- Lid of an insulating box round a heating coil. It holds the crucible and hangs the source on two lead insulators.
- Heights are from the lead axis; diameters are about the vertical axis.
- Crucible: 19.5 mm flange, seated at +6. Below it the body tapers from 14.3 to 13.5 mm over 2 mm, with a 0.4 mm fillet under the flange.
- Insulators: 3.6 mm necks on the lead axis, 14.2 to 16.6 mm out, between 4.5 mm shoulders.
- Lower cup: 29 mm bore, 33 mm outside; it ends at 0, with a 31 mm socket 1.1 mm deep.
- Coil: up to +1, and 12.75 mm from the axis.
- Wall foil: 33.6 mm inside, top edge at +4.2; centre it.
- Can: 34.6 mm bore; its holding presses down at +6 on 31 mm diameter. Over 26 mm it grows 0.16 mm, which the box must not exceed.
- Load 0.66 N; up to 1,400 °C, in vacuum.
- 1,000 needed yearly.

The lid has to insulate when hot and grow less than the can, which points to boron nitride. It is turned dry from bar, with spigot and crucible hole in one chucking so that they run true to each other. The sleeve seats are milled.

A 2 mm plate carries the crucible. Its 14.5 mm hole leaves 0.1 mm a side round the 14.3 mm neck and 0.5 mm round the body. A 0.4 mm bevel at the top clears the fillet, so the flange sits flat.

A skirt with a 2 mm wall comes down to the lead axis, 6 mm below the top face. Half-round 3.7 mm seats rest on the insulators' necks at about 0.05 MPa. The 30.9 mm spigot, 1 mm deep, keeps the lid centred on the cup even when the can's grip eases.

Outside, the 34.2 mm rim fits the can with 0.2 mm a side and takes its pressure. A 33.5 mm land below the rim centres the foil, and lead-ins help it on.

The model, in OpenSCAD:

```openscad
// Top plate. Boron nitride lid that centres the crucible. Its skirt rides on the sleeves and carries the heater.
// Drawn upside down: its top face is at z = 0 and the lead axis at z = 6.

$fn = 180;
eps = 0.01;

SHIELD_H = 27;
SHIELD_T = 0.2;
FOLD_R = 0.3;  // inside radius of the folds by which the can holds the lid
LEAD_Z = 20.5;
NECK_D = 3.6;
RIM_D = 34.2;
RIM_T = 1.5;
RIM_EDGE = 0.2;
LEDGE_D = 34;
ENTRY_H = 0.5;
LAND_D = 33.5;  // centres the wall foil
LAND_H = 1;
LINER_D = 33;
LINER_BORE = 29;
SPIGOT_D = 30.9;
SPIGOT_H = 1;
FIT_PLAY = 0.1;
PLATE_T = 2;
PLATE_HOLE = 14.5;
HOLE_EDGE = 0.4;
FOLD_H = FOLD_R + SHIELD_T;
TOP_Z = SHIELD_H - FOLD_H;
SKIRT_H = TOP_Z - LEAD_Z;
RIM_STEPS = [[RIM_D, RIM_T - ENTRY_H], [LEDGE_D, RIM_T], [LAND_D, RIM_T], [LAND_D, RIM_T + LAND_H],
             [LINER_D, RIM_T + LAND_H + ENTRY_H]];
SEAT_D = NECK_D + FIT_PLAY;

// Outside of the lid, from its top face at z = 0: rim and land, each with a lead-in, and wall.
module rimmed_blank(height) {
    rotate_extrude()
        polygon([
            [0, 0],
            [RIM_D / 2 - RIM_EDGE, 0],
            [RIM_D / 2, RIM_EDGE],
            for (s = RIM_STEPS) [s[0] / 2, s[1]],
            [LINER_D / 2, height - RIM_EDGE],
            [LINER_D / 2 - RIM_EDGE, height],
            [0, height]
        ]);
}

// The groove across the open end that takes the necks of both sleeves.
module half_seats(height) {
    rotate([90, 0, 90])
        linear_extrude(2 * LINER_D, center = true)
            hull()
                for (z = [height, height + 2 * SPIGOT_H])
                    translate([0, z]) circle(d = SEAT_D);
}

// Spigot with a chamfered end.
module spigot(height) {
    rotate_extrude()
        polygon([
            [0, 0],
            [SPIGOT_D / 2, 0],
            [SPIGOT_D / 2, height - RIM_EDGE],
            [SPIGOT_D / 2 - RIM_EDGE, height],
            [0, height]
        ]);
}

// Plate hole, chamfered on both faces, and the skirt's bore above it.
module bore(height) {
    rotate_extrude()
        polygon([
            [0, -eps],
            [PLATE_HOLE / 2 + HOLE_EDGE + eps, -eps],
            [PLATE_HOLE / 2, HOLE_EDGE],
            [PLATE_HOLE / 2, PLATE_T - RIM_EDGE],
            [PLATE_HOLE / 2 + RIM_EDGE, PLATE_T],
            [LINER_BORE / 2, PLATE_T],
            [LINER_BORE / 2, height + eps],
            [0, height + eps]
        ]);
}

difference() {
    union() {
        rimmed_blank(SKIRT_H);
        spigot(SKIRT_H + SPIGOT_H);
    }
    bore(SKIRT_H + SPIGOT_H);
    half_seats(SKIRT_H);
}
```
